Datum: x from elbow axis to tool axis, z above bench; mm.
- Outer arm of a 5 kg SCARA; carries three drives and a cover. 600 a year.
- Elbow, x 0: reducer from below, Ø90, face z 249, twelve M3 on Ø84. Motor flange from above, Ø60 pilot, face z 262, four M4 on Ø92.
- Tool axis, x 300: lower nut carrier from below, face z 247, six M4 on Ø113; upper nut housing from above, face z 288, four M5 on Ø114, at ±35° and ±105°. Both pilots Ø104.
- M5 seats: motor plates at x 70.4 (z 310) and 215.4 (z 323), each −8/+20 by ±48; shaft housing at x 138.5 (z 310), ±16 by ±54.
- Cover rim: z 288, end radii 73.2 and 67.2. Panel brackets: M4 at x −10 and 18, y ±60, z 288.
- Valve mount, underside: M5 at x 178 and 210, y ±14.
- Protective earth, from the base and on to the user panel: M4 at x −53.7, y ±31, z 288, on bare metal.
- Zeroing, from below: slots 6 wide and 3 deep at y 0, behind the elbow (z 254) for a gauge plate shared with the inner arm, and in the nose's rear (z 234) for a fork on the quill.
- M12 stop from below: x 73, face z 250.
- The inner arm swings below, up to z 244.
- Loads: 56 N m at the elbow, 440 N along the tool axis.

Nearly everything mounts from above or below, so the link is an open tray: sand cast in A356 upside down over one core, then milled from both sides. Its walls are about 6.5 mm and its floor 6 mm.

The two nut carriers share one Ø104 bore, cut straight through, so both start from the same axis. The nose drops to z 234 to cover the lower carrier. The elbow boss ends at z 247, 3 mm above the inner arm.

Motor plates and shaft housing stand on twelve cast posts, Ø14, milled to height on top. This saves separate pillars and lets the belts run between them. Lugs from the wall take the upper nut housing and the panel brackets.

The rim has a 5 mm deep rebate, in which the cover is located. The M12 stop gets its own boss, with 26 mm of thread.

The part in CadQuery (millimetres):

```python
"""Outer link."""

import math
import cadquery as cq


def polar(r, angle):
    return r * math.cos(math.radians(angle)), r * math.sin(math.radians(angle))


def slope(angle):
    return math.tan(math.radians(angle))


def circle_of(d, count, start=0, x=0):
    """Evenly spaced places on a circle whose centre lies at x."""
    return [(x + u, v) for u, v in (polar(d / 2, start + 360 * k / count) for k in range(count))]


def both_sides(xs, y):
    return [(x, side * y) for side in (1, -1) for x in xs]


class Taps:
    def __init__(self, d, places, face, way, depth, through=False):
        self.d, self.places, self.face = d, places, face
        self.way, self.depth, self.through = way, depth, through


PITCH = {3: 0.5, 4: 0.7, 5: 0.8, 6: 1, 8: 1.25, 12: 1.75, 32: 1.5}
LEAD_IN = 0.5
STOCK = 2.5
CORED, CAST_FILLET = 2 * STOCK + 2, 3  # how much smaller a bore is cast, and the radius of cast corners and edges


def belt_span(pitch, teeth, small, large):
    """The distance between the axes at which an endless belt is taut."""
    r1, r2 = (n * pitch / math.tau for n in (small, large))
    span = teeth * pitch / 2
    for _ in range(40):
        a = math.asin((r2 - r1) / span)
        span = (teeth * pitch - r1 * (math.pi - 2 * a) - r2 * (math.pi + 2 * a)) / (2 * math.cos(a))
    return span


LINK_2 = 300
GAUGE_W, GAUGE_DEPTH = 6, 3
HOUSING_D, HOUSING_PCD, HOUSING_M = 90, 84, 3
HOUSING_SCREWS = 12
HTD_3M, HTD_5M = 3, 5
J3_BELT = HTD_5M, 65, 26, 36
J4_SHORT_BELT = HTD_3M, 110, 20, 96  # 118 N at J4's peak torque, 6.4 teeth in mesh
J4_LONG_BELT = HTD_5M, 105, 18, 60  # 377 N, 7.8 teeth in mesh
J3_MOTOR_X = LINK_2 - belt_span(*J3_BELT)
LAYSHAFT_X = LINK_2 - belt_span(*J4_LONG_BELT)
J4_MOTOR_X = LAYSHAFT_X - belt_span(*J4_SHORT_BELT)
ARM_CROWN = 235
LINK_DRAFT = 2
ELBOW_BOSS_R = 54
J2_REDUCER_Z = 249
STOP_M = 12
STOP_L = 25
STOP_BOSS = 28
BUFFER_H = 12
TRAY_R, NOSE_R, SEAM, TRAY_Z, NOSE_Z, TRAY_BOSS_Z, NOSE_BLEND = 76, 70, 293, 254, 234, 247, 17
TRAY_WALL, TRAY_FLOOR, REBATE_LIP, DECK = 6.5, 260, 2.3, 288  # DECK: the cover's rebate and the pads inside it
TRAY_RIB_W, TRAY_RIB_OUT = 14, 3  # the upright rib at the rear
J2_PAD_Z = 262
J2_BORE = 60
J2_FLANGE_D = 102
NOSE_BORE = 104
NOSE_RECESS = 124
ADAPTER_SEAT = 247
POST_D, POST_Y, POST_XS, J3_PLATE_Z, J4_PLATE_Z = 14, 48, (-8, 20), 323, 310
BRIDGE_XS, BRIDGE_POST_Y, BRIDGE_Z, BRACKET_XS, BRACKET_FOOT_Y, NOSE_BOSS_PCD = (-16, 16), 54, 310, (-10, 18), 60, 114
J2_REDUCER_TAPS = Taps(HOUSING_M, circle_of(HOUSING_PCD, HOUSING_SCREWS), J2_REDUCER_Z, 1, 8.5)
J2_FLANGE_TAPS = Taps(4, circle_of(92, 4, 45), J2_PAD_Z, -1, 8)
J2_STOP_GAP = 3  # between the stop's buffer and the cast crown of the inner link, over which it swings
J2_STOP_TAPS = Taps(STOP_M, [(73, 0)], ARM_CROWN + J2_STOP_GAP + BUFFER_H, 1, STOP_L + 1, True)
TRAY_GAUGE, NOSE_GAUGE = (0, 65, 86, 180, TRAY_Z, 1), (LINK_2, 56, 75, 180, NOSE_Z, 1)
ACCESSORY_TAPS = Taps(5, both_sides((178, 210), 14), TRAY_Z, 1, TRAY_FLOOR - TRAY_Z, True)
CLAMPING_TAPS = Taps(5, both_sides((105,), 28), TRAY_Z, 1, TRAY_FLOOR - TRAY_Z, True)  # hold the casting on the mill
TRAY_EARTH_R, TRAY_EARTH_ANGLES = 62, (150, 210)  # two lugs whose milled tops stay bare
TRAY_EARTH_TAPS = Taps(4, [polar(TRAY_EARTH_R, a) for a in TRAY_EARTH_ANGLES], DECK, -1, 9.5)
ADAPTER_PCD, HOUSING_HOLES = 113, [polar(NOSE_BOSS_PCD / 2, a) for a in (35, 105, -105, -35)]
ADAPTER_TAPS = Taps(4, circle_of(ADAPTER_PCD, 6, 0, LINK_2), ADAPTER_SEAT, 1, TRAY_FLOOR - ADAPTER_SEAT, True)
HOUSING_TAPS = Taps(5, [(LINK_2 + x, y) for x, y in HOUSING_HOLES], DECK, -1, 12.5)
BRIDGE_TAPS = Taps(5, both_sides([LAYSHAFT_X + x for x in BRIDGE_XS], BRIDGE_POST_Y), BRIDGE_Z, -1, 12.5)
BRACKET_TAPS = Taps(4, both_sides(BRACKET_XS, BRACKET_FOOT_Y), DECK, -1, 9.5)
J3_POST_TAPS = Taps(5, both_sides([J3_MOTOR_X + x for x in POST_XS], POST_Y), J3_PLATE_Z, -1, 12.5)
J4_POST_TAPS = Taps(5, both_sides([J4_MOTOR_X + x for x in POST_XS], POST_Y), J4_PLATE_Z, -1, 12.5)
POSTS = J4_POST_TAPS, BRIDGE_TAPS, J3_POST_TAPS


def rod(d, z0, z1, x=0, y=0):
    return cq.Solid.makeCylinder(d / 2, abs(z1 - z0), cq.Vector(x, y, min(z0, z1)), cq.Vector(0, 0, 1))


def cone(d0, d1, z0, z1, x=0, y=0):
    return cq.Solid.makeCone(d0 / 2, d1 / 2, abs(z1 - z0), cq.Vector(x, y, z0), cq.Vector(0, 0, z1 - z0))


def peg(d, z0, z1, x=0, y=0, draft=LINK_DRAFT):
    """A cast round of diameter d at z1, which grows by its draft toward z0."""
    return cone(d + 2 * abs(z1 - z0) * slope(draft), d, z0, z1, x, y)


def cored(d, mouth, floor, x=0):
    """The rough of a blind bore as it is cast from below: smaller, with stock on its floor and a round corner."""
    hole = peg(d - CORED, mouth, floor - STOCK, x)
    return cq.Workplane(obj=hole).edges(">Z").fillet(CAST_FILLET).val()


def block(x0, x1, y0, y1, z0, z1):
    return cq.Solid.makeBox(x1 - x0, y1 - y0, z1 - z0, cq.Vector(x0, y0, z0))


def slab(z0, z1):
    return block(-300, 700, -300, 300, z0, z1)


def cut(body, *solids):
    return cq.Workplane(obj=body.val().cut(*solids).clean())


def seat(body, d, mouth, floor, x=0):
    """A bore with a lead-in at its mouth."""
    way = math.copysign(1, floor - mouth)
    body = cut(body, rod(d, mouth, floor, x))
    return cut(body, cone(d + 2 * LEAD_IN, d, mouth, mouth + way * LEAD_IN, x))


def drilled_depth(taps):
    return taps.depth + 2 * PITCH[taps.d]


def tap(body, taps):
    """Threads at their major diameter; a blind one has its core hole and drill point below it."""
    core, end = taps.d - PITCH[taps.d], taps.face + taps.way * drilled_depth(taps)
    hole = rod(taps.d, taps.face - taps.way * 0.5, taps.face + taps.way * (taps.depth + 2 * taps.through))
    if not taps.through:
        hole = hole.fuse(rod(core, taps.face, end), cone(core, 0, end, end + taps.way * core / 2 * slope(20)))
    return cut(body, *(hole.moved(cq.Location((x, y, 0))) for x, y in taps.places))


def drafted(outline, z0, z1, draft):
    """An outline at z0, drawn in by the draft on its way to z1."""
    solid = outline.extrude(abs(z1 - z0), taper=draft)
    if z1 < z0:
        solid = solid.mirror("XY")
    return solid.translate((0, 0, z0)).val()


def gauge_slot(body, x, start, end, turn, face, way):
    dx, dy = polar((start + end) / 2, turn)
    slot = (
        cq.Workplane(origin=(x + dx, dy, face - way))
        .slot2D(end - start, GAUGE_W, turn)
        .extrude(way * (GAUGE_DEPTH + 1))
    )
    return body.cut(slot)


def oval(r1, r2, length):
    """Two circles on the x axis, joined by their tangents."""
    a = math.degrees(math.acos((r1 - r2) / length))
    (x1, y1), (x2, y2) = polar(r1, a), polar(r2, a)
    return (
        cq.Workplane()
        .moveTo(x1, y1)
        .threePointArc((-r1, 0), (x1, -y1))
        .lineTo(length + x2, -y2)
        .threePointArc((length + r2, 0), (length + x2, y2))
        .close()
    )


def flared(r, z_top, blend, z_foot, z_end):
    """A round boss, whose side sweeps out in a concave blend to z_foot and ends at z_end."""
    way = math.copysign(1, z_top - z_foot)
    height = abs(z_top - z_foot)
    rise = min(height, blend)
    out = r + math.sqrt(blend ** 2 - (blend - rise) ** 2)
    half = math.acos((blend - rise) / blend) / 2
    middle = out - blend * math.sin(half), z_foot + way * blend * (1 - math.cos(half))
    boss = cq.Workplane("XZ").moveTo(out, z_foot).lineTo(out, z_end).lineTo(0, z_end).lineTo(0, z_top)
    if height > blend:
        boss = boss.lineTo(r - (height - blend) * slope(LINK_DRAFT), z_top)
    return (
        boss.lineTo(r, z_foot + way * rise)
        .threePointArc(middle, (out, z_foot))
        .close()
        .revolve(360, (0, 0, 0), (0, 1, 0))
    )


def tray_lug(x, y, d, top, turn):
    """A round-nosed lug that runs from a screw's place out into the wall."""
    lug = drafted(oval(d / 2 + 1, d / 2 + 1, 24), TRAY_FLOOR - 1, top, LINK_DRAFT)
    return lug.moved(cq.Location((x, y, 0), (0, 0, 1), turn))


def tray_room():
    """What the core forms: the tray's inside with its lugs and pads, and the quill's rough bore."""
    room = cq.Workplane(obj=drafted(oval(TRAY_R - TRAY_WALL, NOSE_R - TRAY_WALL, LINK_2), SEAM + STOCK + 0.5, TRAY_FLOOR, LINK_DRAFT))
    room = room.edges("<Z").fillet(4)
    room = cut(room, *(tray_lug(x, y, POST_D - 3, DECK + STOCK, turn) for (x, y), turn in zip(TRAY_EARTH_TAPS.places, TRAY_EARTH_ANGLES)))
    room = cut(room, *(tray_lug(x, y, POST_D - 3, DECK + STOCK, math.copysign(90, y)) for x, y in BRACKET_TAPS.places))
    room = cut(room, *(tray_lug(x, y, POST_D - 4, DECK - 2, math.copysign(90, y)) for posts in POSTS for x, y in posts.places))
    room = cut(room, *(tray_lug(LINK_2 + x * 0.96, y * 0.96, POST_D, DECK + STOCK, math.degrees(math.atan2(y, x))) for x, y in HOUSING_HOLES))
    room = cut(room, peg(J2_FLANGE_D + 2, TRAY_FLOOR - 1, J2_PAD_Z + STOCK), peg(STOP_BOSS, TRAY_FLOOR - 1, J2_STOP_TAPS.face + J2_STOP_TAPS.depth, *J2_STOP_TAPS.places[0]))
    return room.union(peg(NOSE_BORE - CORED - 6, TRAY_FLOOR + 0.5, ADAPTER_SEAT - STOCK, LINK_2))


def is_flank(edge):
    """Whether an edge is one of the long ones under the tray's outer wall."""
    p = edge.positionAt(0.5)
    return TRAY_BOSS_Z < p.z < TRAY_Z + 0.1 and edge.Length() > 2 * NOSE_BLEND and math.hypot(min(p.x, 0), p.y) > NOSE_R - 3


def tray_body():
    """The outer link's outside as cast, with stock on its rim and under its bosses."""
    grow = STOCK * slope(LINK_DRAFT)
    rib = (
        cq.Workplane()
        .moveTo(3 * TRAY_RIB_OUT - TRAY_R, -TRAY_RIB_W / 2)
        .lineTo(3 * TRAY_RIB_OUT - TRAY_R, TRAY_RIB_W / 2)
        .lineTo(-TRAY_R, TRAY_RIB_W / 2)
        .tangentArcPoint((-TRAY_RIB_OUT, -TRAY_RIB_OUT))
        .lineTo(-TRAY_R - TRAY_RIB_OUT, TRAY_RIB_OUT - TRAY_RIB_W / 2)
        .tangentArcPoint((TRAY_RIB_OUT, -TRAY_RIB_OUT))
        .close()
    )
    body = cq.Workplane(obj=drafted(oval(TRAY_R + grow, NOSE_R + grow, LINK_2), SEAM + STOCK, NOSE_Z - STOCK, LINK_DRAFT))
    body = body.union(drafted(rib, SEAM + STOCK, TRAY_Z - 1, LINK_DRAFT))
    nose_r = NOSE_R - (SEAM - NOSE_Z + STOCK) * slope(LINK_DRAFT) - 0.3
    nose = flared(nose_r, NOSE_Z - STOCK - 1, NOSE_BLEND, TRAY_Z + 0.2, TRAY_FLOOR).translate((LINK_2, 0, 0))
    elbow = flared(ELBOW_BOSS_R - 2, TRAY_BOSS_Z - STOCK, 12, TRAY_Z + 0.2, TRAY_FLOOR)
    stop = peg(STOP_BOSS, TRAY_FLOOR, J2_STOP_TAPS.face - STOCK, *J2_STOP_TAPS.places[0])
    body = body.cut(cq.Workplane(obj=slab(200, TRAY_Z)).cut(nose).cut(elbow).cut(stop))
    body = body.edges().filter(is_flank).fillet(CAST_FILLET)
    return cut(body, cored(NOSE_RECESS, NOSE_Z - STOCK - 1, ADAPTER_SEAT, LINK_2))


tray = tray_body().cut(tray_room())
for taps in POSTS:
    for x, y in taps.places:
        tray = tray.union(peg(POST_D, TRAY_FLOOR - 1, taps.face + STOCK, x, y, 1.2))

rebate = oval(TRAY_R - REBATE_LIP, NOSE_R - REBATE_LIP, LINK_2).extrude(SEAM + 1 - DECK).translate((0, 0, DECK))
posts = [rod(POST_D + 2, DECK - 1, taps.face, x, y) for taps in POSTS for x, y in taps.places]
tray = tray.cut(cut(cq.Workplane(obj=slab(SEAM, 400)).union(rebate), *posts))
tray = cut(tray, slab(200, NOSE_Z), block(-70, 60, -70, 70, 200, TRAY_BOSS_Z), rod(STOP_BOSS + 2, 200, J2_STOP_TAPS.face, *J2_STOP_TAPS.places[0]))
tray = cut(tray, rod(J2_FLANGE_D + 4, J2_PAD_Z, DECK + 1), rod(NOSE_RECESS, NOSE_Z, ADAPTER_SEAT, LINK_2))
tray = seat(tray, HOUSING_D, TRAY_BOSS_Z, J2_REDUCER_Z)
tray = seat(tray, J2_BORE, J2_PAD_Z, J2_REDUCER_Z)
tray = seat(tray, NOSE_BORE, ADAPTER_SEAT, DECK, LINK_2)
for taps in (J2_REDUCER_TAPS, J2_FLANGE_TAPS, J2_STOP_TAPS, ACCESSORY_TAPS, CLAMPING_TAPS, TRAY_EARTH_TAPS, ADAPTER_TAPS, HOUSING_TAPS, BRACKET_TAPS, *POSTS):
    tray = tap(tray, taps)
tray = gauge_slot(tray, *TRAY_GAUGE)
tray = gauge_slot(tray, *NOSE_GAUGE)

result = tray
```
